A cat toy's body hangs from its axle and must swing upright by itself, which takes a weight low down that gives at least 9 mN m about the axle when the body lies on its side. From the axle's centre, the room is the floor of a drum whose inside radius is 22.4 mm at the middle, 24.4 mm from 12.6 to 17.5 mm out, and about 20.7 mm at the end walls, 30.4 mm out; where the body's halves meet, in the axle's plane, a lip stands 0.2 mm further in, as far as 28 mm out; a soft pouch cell lies above on a 1 mm foam pad, its underside 15.5 mm down. Two screw bosses, 4.2 mm thick, run fore and aft 23 mm out and 12 mm down, and between the body's front and rear halves there is a 3 mm space round each, just in front of the axle's plane; a 2 g wand and lure lean out about 30 mm behind the axle, and 60,000 weights are needed yearly.

Space is short, so density decides, and zinc die casting gives a heavy piece that follows the drum without machining.

- **Shape:** it fills the floor with 0.5 mm to the walls, up to 16.3 mm below the axle, where the pad is squeezed by 0.2 mm. That is about 8.2 cm³, or 54 g at 6.6 g/cm³.
- **Moment:** its centre lies about 19 mm down, so 0.054 × 9.81 × 19 = 10.1 mN m.
- **Lip:** the gap to the walls is set by the lip between the body's halves, because the die parts just there. With 0.3 mm to the walls, only about 0.1 mm would be left to the lip, and a little flash or a slightly deep casting would jam; 0.5 mm leaves 0.3 mm. The wider gap costs about 3 g and 0.6 mN m, and the 10.1 mN m left is still enough.
- **Balance:** the back is cut off 14 mm behind the axle, while the front runs on to the wall. The extra weight in front works against the leaning wand.
- **Fixing:** two ears, 3 mm thick with 4.4 mm holes, hang on the bosses, and closing the body clamps them. No extra screw is needed.
- **Cell:** the casting is tumbled, because a sharp flash could pierce the pouch.

CAD program (FreeCAD, mm):

```python
"""Ballast. It fills the floor of the body, and hangs by two ears on the lower screw bosses, where the shells clamp it.
It is cut short at the back, to balance the wand's lean."""

import math
import FreeCAD as App
import Part
from FreeCAD import Vector

DRAFT = 1.0
PLAY = 0.1  # a side, round what a pocket locates
GRIP = 0.2  # by this a soft piece is squeezed
WALL = 1.6
WAIST_R, RIM_R, FLARE_X, RIM_X = 24, 26, 6.5, 12
DRUM_X, END_X, END_BLEND = 17.5, 32, 2.7
BULKHEAD_X = 23
LOWER_SCREW_Z = -12
SCREW_BOSS_D = 4.2
CARRIER_Z = 6.5
CELL_T = 8
CELL_SWELL = 1
CELL_Z = -CARRIER_Z - CELL_SWELL - CELL_T
PAD_T = 1
BALLAST_Z = CELL_Z - PAD_T + GRIP  # the ridge of its top
BALLAST_GAP, BALLAST_BACK_Y = 0.5, 14  # the gap leaves 0.3 to the lip along the shells' seam
EAR_D = 6.6
EAR_T = 3
EARS = [(s * BULKHEAD_X, LOWER_SCREW_Z) for s in (-1, 1)]


def tan(angle):
    return math.tan(math.radians(angle))


def leg(hypotenuse, other):
    return math.sqrt(hypotenuse**2 - other**2)


def pins(spots, y, way, d, length, draft):
    """Round bosses or core pins at spots (x, z), from y along way * Y; they grow by draft."""
    return [
        Part.makeCone(d / 2, d / 2 + length * tan(draft), length, Vector(x, y, z), Vector(0, way, 0))
        for x, z in spots
    ]


def tangent_arc(start, end):
    """An arc in the XZ plane that leaves start along the axle."""
    dx, dz = end.x - start.x, end.z - start.z
    radius = (dx**2 + dz**2) / (2 * dz)
    half_angle = math.atan2(dz, abs(dx))
    middle = start + Vector(math.copysign(radius * math.sin(half_angle), dx), 0, radius * (1 - math.cos(half_angle)))
    return Part.Arc(start, middle, end).toShape()


def drum_outline(inset):
    """Half the body's outline along the axle, as (x, radius), inset from its skin."""
    waist, rim, end = WAIST_R - inset, RIM_R - inset, END_X + 1
    rim_x, end_r = RIM_X + 0.4 * inset, leg(rim, end - DRUM_X)
    edges = [Part.makeLine(Vector(-FLARE_X, 0, waist), Vector(FLARE_X, 0, waist))]
    edges += Part.makePolygon([Vector(-end, 0, end_r), Vector(-end, 0, 0), Vector(end, 0, 0), Vector(end, 0, end_r)]).Edges
    for s in (-1, 1):
        edges.append(tangent_arc(Vector(s * FLARE_X, 0, waist), Vector(s * rim_x, 0, rim)))
        edges.append(Part.makeLine(Vector(s * rim_x, 0, rim), Vector(s * DRUM_X, 0, rim)))
        edges.append(tangent_arc(Vector(s * DRUM_X, 0, rim), Vector(s * end, 0, end_r)))
    return Part.Face(Part.Wire(Part.sortEdges(edges)[0]))


def wedge(half_width, side, draft, x=0):
    """A slab across the axle that narrows by draft from the seam toward side * Y."""
    depth = RIM_R + 2
    far = half_width - depth * tan(draft)
    points = [(x - half_width, 0), (x + half_width, 0), (x + far, side * depth), (x - far, side * depth)]
    corners = [Vector(px, py, -depth) for px, py in points]
    return Part.Face(Part.makePolygon(corners + corners[:1])).extrude(Vector(0, 0, 2 * depth))


def drum(side, inset):
    """The solid half of the body on side * Y, inset from its skin."""
    half = drum_outline(inset).revolve(Vector(0, 0, 0), Vector(-side, 0, 0), 180)
    half = half.common(wedge(END_X - inset, side, DRAFT)).Solids[0]
    # the curved edges of the two ends, away from the seam
    ends = [e for e in half.Edges if abs(e.CenterOfMass.x) > DRUM_X + 1 and abs(e.CenterOfMass.y) > 1]
    return half.makeFillet(END_BLEND - inset, ends)


def ear_outline(x, z, y, inset):
    """A round ear with a straight foot that reaches into the ballast, across Y at y."""
    r = EAR_D / 2 - inset
    foot = BALLAST_Z - 1 + inset
    left, right = Vector(x - r, y, z), Vector(x + r, y, z)
    sides = Part.makePolygon([left, Vector(x - r, y, foot), Vector(x + r, y, foot), right])
    top = Part.Arc(right, Vector(x, y, z + r), left).toShape()
    return Part.Wire(sides.Edges + [top])


front = RIM_R
ballast = drum(-1, WALL + BALLAST_GAP).fuse(drum(1, WALL + BALLAST_GAP))

section = [
    (0, BALLAST_Z),
    (-front, BALLAST_Z - front * tan(DRAFT)),
    (-front, -RIM_R),
    (BALLAST_BACK_Y, -RIM_R),
    (BALLAST_BACK_Y, BALLAST_Z - BALLAST_BACK_Y * tan(DRAFT)),
]
corners = [Vector(-END_X, y, z) for y, z in section]
floor = Part.Face(Part.makePolygon(corners + corners[:1])).extrude(Vector(2 * END_X, 0, 0))
ballast = ballast.common(floor)

ears = [
    Part.makeLoft([ear_outline(x, z, 0, 0), ear_outline(x, z, -EAR_T, EAR_T * tan(2 * DRAFT))], True, True)
    for x, z in EARS
]
ballast = ballast.fuse(ears)
ballast = ballast.cut(pins(EARS, 0, -1, SCREW_BOSS_D + 2 * PLAY, EAR_T, 3 * DRAFT))

result = ballast.removeSplitter()
Part.show(result)
```
